Design the piece that joins a gearbox's output shaft to a coupling's pack of thin steel discs, in a lifting unit. The datum is its face toward the pack.

- Pack: 2.5 mm in front of the datum, with four holes on a 46 mm circle.
- Two opposite holes, the first 45° clockwise from the key seen from the pack, belong to this piece. Each holds a bush with a 7.5 mm shoulder on the datum and a 5.48 mm neck reaching 0.7 mm behind it. An M4 screw through the bush reaches 4.1 mm behind the datum.
- At the other two, screw heads of the coupling's far half, 7 mm across, reach 4 mm behind the datum. Under each head is a 7.5 mm washer, level with the datum, which goes in from behind through this piece. Heads and washers must stay free.
- Shaft: 21.99 mm, ending 2 mm behind the datum; its 6 mm wide key stands 2.5 mm proud.
- Torque 8 N m both ways, without play; 1,500 rpm.
- It slides on loose, and grips once the machine is aligned.
- Coolant mist; 600 a year.

A key alone would rock at each reversal, so the hub also clamps its shaft. Two M4 screws at an assumed 4 kN each hold 2 x 4,000 x 0.12 x 0.022 = 21 N m, against 8 needed.

It is turned from C45, drilled, broached for the key, slit and blackened.

- **Flange 56 x 4 mm:** the far half's screw heads, 4 mm high, sink fully into two 7.8 mm holes, which also let their 7.5 mm washers through. 1.1 mm of steel remains outside these.
- **Boss 38 mm:** it just clears those holes, by 0.1 mm, and leaves 8 mm of wall for the clamp screws.
- **Slits 1 mm wide:** one splits the boss lengthwise into halves. Two cross cuts behind the flange free them, except for a 16 mm wide web on each, so they can close on the shaft without bending the flange.
- **Bush seats 5.5 mm, 0.8 mm deep:** they centre the bushes, which a thread would not do. The M4 thread behind has 3.2 mm left.

CAD program (FreeCAD, mm):

```python
"""Gearbox hub."""

import math
import FreeCAD as App
import Part
from FreeCAD import Vector

OUT_D = 22
OUT_KEY = (6, 6, 32)
SLIT = 1
HUB_FLANGE = 56
HUB_T = 4
HUB_BOSS = 38
HUB_L = 19.5
DISC_CIRCLE = 46
DISC_HOLE = 5.5
HEAD_HOLE = 7.8
BUSH_SEAT = 0.8
HUB_SCREW_Y, HUB_SCREW_Z, HUB_SCREW_SEAT, CROSS_SLIT_Z, HUB_WEB = 14.5, 13, 6, 5, 16
KEYWAY = {5: (3, 2.3), 6: (3.5, 2.8), 8: (4, 3.3), 10: (5, 3.3)}  # DIN 6885: depth in shaft and hub by key width
CLEAR = {4: (4.5, 7.5), 5: (5.5, 9), 6: (6.6, 11)}  # clearance hole and counterbore


def hub_keyway(d, key):
    return Part.makeBox(d / 2 + KEYWAY[key[0]][1], key[0], 300, Vector(0, -key[0] / 2, -150))


def circle_of(d, count, start=0):
    return [Vector(d / 2 * math.cos(a), d / 2 * math.sin(a), 0) for a in (math.radians(start + 360 * k / count) for k in range(count))]


def clamp_screw_hole(size, seat, reach):
    """Counterbore, clearance and thread for a screw that comes down Z across a slit at z = 0."""
    counterbore = Part.makeCylinder(CLEAR[size][1] / 2, reach - seat, Vector(0, 0, seat))
    clearance = Part.makeCylinder(CLEAR[size][0] / 2, seat)
    thread = Part.makeCylinder(size / 2, reach, Vector(0, 0, -reach))
    return counterbore.multiFuse([clearance, thread])


DISC_SCREWS = circle_of(DISC_CIRCLE, 4, 45)
bore = OUT_D
key = OUT_KEY

flange = Part.makeCylinder(HUB_FLANGE / 2, HUB_T)
boss = Part.makeCylinder(HUB_BOSS / 2, HUB_L)
hub = flange.fuse(boss).removeSplitter()
hub = hub.cut(Part.makeCylinder(bore / 2, HUB_L))

# every rim but the inner corner between flange and boss
rims = [
    e for e in hub.Edges
    if isinstance(e.Curve, Part.Circle)
    and not (abs(e.CenterOfMass.z - HUB_T) < 0.01 and abs(e.Curve.Radius - HUB_BOSS / 2) < 0.01)
]
hub = hub.makeChamfer(0.4, rims)

hub = hub.cut(hub_keyway(bore, key))
for place, d in zip(DISC_SCREWS, (4, HEAD_HOLE) * 2):  # two threads, and room for the other hub's two screw heads
    hub = hub.cut(Part.makeCylinder(d / 2, HUB_T, place))
for place in DISC_SCREWS[::2]:
    hub = hub.cut(Part.makeCylinder(DISC_HOLE / 2, BUSH_SEAT, place))

hub = hub.cut(Part.makeBox(SLIT, HUB_FLANGE, HUB_L, Vector(-SLIT / 2, -HUB_FLANGE / 2, CROSS_SLIT_Z)))
for y in (HUB_WEB / 2, -HUB_WEB / 2 - HUB_BOSS):
    hub = hub.cut(Part.makeBox(HUB_BOSS, HUB_BOSS, SLIT, Vector(-HUB_BOSS / 2, y, CROSS_SLIT_Z)))

for side in (1, -1):
    screw_hole = clamp_screw_hole(4, HUB_SCREW_SEAT, HUB_BOSS)
    screw_hole.Placement = App.Placement(Vector(0, side * HUB_SCREW_Y, HUB_SCREW_Z), App.Rotation(Vector(0, 1, 0), 90))
    hub = hub.cut(screw_hole)

result = hub.removeSplitter()
Part.show(result)
```
